Seven bottles, 176 mm high and filling a circle of 258 mm, stand in a lift-out basket whose wall must let saturated steam at up to 134 °C reach them from the side, without rusting. With the top of the floor as zero, the floor is a stainless disc of 336 mm; a rim of 4 mm stainless wire is centred 202 mm up on a circle of 329.2 mm; a carrying bail turns on two opposite 4 mm pivots at 191 mm, and folds on to one of two stops, 20 mm wide, which sit on the wall's inside from 167 to 185 mm, 8° either side of one pivot. The pivots together lift 100 N, a second basket of 100 N stands on the rim, the chamber round it has a bore of 350 mm, and the yearly need is 4,000.

Steam has to pass through this wall, and a person has to lift it, so it is thin and perforated: 0.8 mm sheet of 304, laser-cut flat, rolled and welded along one seam. Electropolishing removes the burrs.

It is 330 mm outside and 200 mm high, so its upper edge meets the underside of the rim wire. At the bottom 3 mm of floor stands out for the weld. Inside, 35 mm is left round the bottles for fingers.

There are 288 holes of 12 mm, in eight rows of 36, which open 16% of the surface. The top row ends 162 mm up. The band above it stays plain, because the bail's stops need whole metal from 167 mm and the pivots sit at 191 mm.

The two pivot holes are 4.2 mm. Each carries 50 N, which presses on its edge with 50 / (4 x 0.8) = 16 MPa, so the thin sheet needs no reinforcement there.

The model, in build123d:

```python
"""Basket wall."""

from build123d import *

BASKET_D = 330
BASKET_H = 200
BASKET_T = 0.8
BASKET_COLUMNS, BASKET_ROWS, BASKET_HOLE = 36, range(30, 160, 18), 12
BAIL_H = 191
RIVET_HOLE = 4.2
CUT = Mode.SUBTRACT
Z = Vector(0, 0, 1)


def rod(d, start, end, mode=Mode.ADD):
    """Adds a cylinder between two points, or between two heights on the z axis."""
    a, b = (Vector(p) if isinstance(p, (tuple, Vector)) else Z * p for p in (start, end))
    add(Solid.make_cylinder(d / 2, (b - a).length, Plane(origin=a, z_dir=b - a)), mode=mode)


def ring(outer, inner, height):
    with BuildPart() as part:
        with BuildSketch():
            Circle(outer / 2)
            Circle(inner / 2, mode=CUT)
        extrude(amount=height)
    return part.part


with BuildPart() as part:
    add(ring(BASKET_D, BASKET_D - 2 * BASKET_T, BASKET_H))
    with Locations(*[(0, 0, z) for z in BASKET_ROWS]), PolarLocations(BASKET_D / 2, BASKET_COLUMNS, 180 / BASKET_COLUMNS):
        Cylinder(BASKET_HOLE / 2, 4 * BASKET_T, rotation=(0, 90, 0), mode=CUT)
    rod(RIVET_HOLE, (-BASKET_D, 0, BAIL_H), (BASKET_D, 0, BAIL_H), CUT)

result = part.part
```
